- Drives a 100 mm milling cutter at up to 870 rpm; 45 N m at the peak, 700 N at the teeth, and 1,180 N of belt pull.
- Positions along the axis from the cutter's middle:
  - cutter: 20 wide, bore 32, 8 mm key
  - slotted nut M30 x 1.5, 10.7 high, on the outer side
  - needle bearing without inner ring, for a 20 shaft, -47 to -31; a seal on the same diameter, -30.5 to -23.5; the cap that holds both is closed at -50
  - seal for a 32 shaft, 26 to 33, which flying chips must not reach
  - ball bearing 3205, bore 25, 33.45 to 54.05
  - toothed pulley, bore 22, 6 mm key, its bore from 54.05 to 80.5, held by an M6 end screw with a washer
- The cutter slides off outward, and the nut is undone with something to hold the spindle by.
- 25 a year.

Needles run straight on the 20 mm end, so it must be hard, and so must the 32 seat of the inner seal, whose lip would wear a groove in soft steel, while the rest should stay tough. That points to 16MnCr5: turned from both ends, keyways milled, case-hardened where the needles and both seals run, then ground on all seats.

The diameters fall away from a collar in the middle: 32, M30 and 20 outward, so cutter and nut slide off; 32, 25 and 22 toward the belt. The collar is 50 in diameter and 15 long. The cutter clamps against it, it ends 1 mm before the seal and shields it from chips, and a 6 mm hole in its rim takes a bar while the nut is undone.

The weakest place in torsion is the pulley seat, where the keyway leaves an 18.5 circle: 45 N m gives 36 MPa. The ball bearing's seat is 25.01, a light press. A relief 3 long ends the M30 thread before the cutter's seat. Overall length is 128.5.

CAD program (CadQuery, mm):

```python
"""Spindle."""

import cadquery as cq

PITCH = {3: 0.5, 4: 0.7, 5: 0.8, 6: 1, 8: 1.25, 10: 1.5, 16: 2}
LEAD_IN = 0.5  # at seats and shaft ends
BALL_FIT = 0.01

CHAMBER_TO = 26
BELT_FLOOR = 54
CUTTER_W = 20
CUTTER_BORE = 32
CUTTER_NUT = 30
BEARING_BORE = 25
BEARING_W = 20.6
BEARING_TO = BELT_FLOOR + 0.05  # the ball bearing stands proud of the housing's face at 54, so that a ring screwed on there clamps it
BEARING_FROM = BEARING_TO - BEARING_W
NEEDLE_BORE = 20
SEAL_D = 32
PULLEY_SEAT = 22
SPINDLE_END = 80
SPINDLE_FROM, THREAD_FROM, THREAD_RELIEF, SPINDLE_THREAD, SLINGER_D, SLINGER_GAP = -48.5, -22, 3, 15, 50, 1  # the collar shields the chip seal
SPINDLE_STEPS = [(NEEDLE_BORE, THREAD_FROM), (CUTTER_NUT, -CUTTER_W / 2), (27.6, THREAD_RELIEF - CUTTER_W / 2), (CUTTER_BORE - 0.02, CUTTER_W / 2),
                 (SLINGER_D, CHAMBER_TO - SLINGER_GAP), (SEAL_D, BEARING_FROM), (BEARING_BORE + BALL_FIT, BEARING_TO - 0.5), (PULLEY_SEAT - 0.02, SPINDLE_END)]
SPINDLE_KEYS = [(CUTTER_BORE, 8, 7, 14, 1.5), (PULLEY_SEAT, 6, 6, 22, 67)]
BAR_HOLE_D, BAR_HOLE_DEEP = 6, 10
BAR_HOLE = cq.Plane(origin=(0, -SLINGER_D / 2, 17.5), xDir=(1, 0, 0), normal=(0, 0, -1))


def spun(outline, plane):
    """An outline of (radius, height) revolved about the plane's y axis."""
    return cq.Workplane(plane).polyline(outline).close().revolve(360, (0, 0, 0), (0, 1, 0))


def drilled(d, deep):
    return [(d / 2, -deep), (0, -deep - 0.3 * d)]


def tapped(plane, d, deep):
    """Blind threads under a joint face; the drill goes two pitches further."""
    return spun([(0, 0), (d / 2, 0), (d / 2, -deep), ((d - PITCH[d]) / 2, -deep), *drilled(d - PITCH[d], deep + 2 * PITCH[d])], plane)


def stepped(start, steps):
    """The outline of a shaft from its (diameter, end) steps, with a lead-in on each outer corner."""
    outline, sizes = [(0, start)], [0, *(d for d, _ in steps), 0]
    for k, (d, end) in enumerate(steps):
        r = d / 2
        outline += [(r - LEAD_IN, start), (r, start + LEAD_IN)] if d > sizes[k] + 2 * LEAD_IN else [(r, start)]
        outline += [(r, end - LEAD_IN), (r - LEAD_IN, end)] if d > sizes[k + 2] + 2 * LEAD_IN else [(r, end)]
        start = end
    return outline + [(0, start)]


def key_form(d, w, h, length, middle):
    """A parallel key lies on the shaft's +x side, a little over half sunk."""
    place = cq.Plane(origin=(d / 2 - h / 2 - 0.5, 0, middle), xDir=(0, 0, 1), normal=(1, 0, 0))
    return cq.Workplane(place).slot2D(length, w).extrude(h)


bar_hole = True

spindle = spun(stepped(SPINDLE_FROM, SPINDLE_STEPS), cq.Plane.named("XZ"))
spindle = spindle.cut(tapped(cq.Plane.named("XZ", origin=(0, 0, SPINDLE_END)), 6, SPINDLE_THREAD))
if bar_hole:
    spindle = spindle.cut(spun([(0, 0), (BAR_HOLE_D / 2, 0), *drilled(BAR_HOLE_D, BAR_HOLE_DEEP)], BAR_HOLE))
for key in SPINDLE_KEYS:
    spindle = spindle.cut(key_form(*key))

result = spindle
```
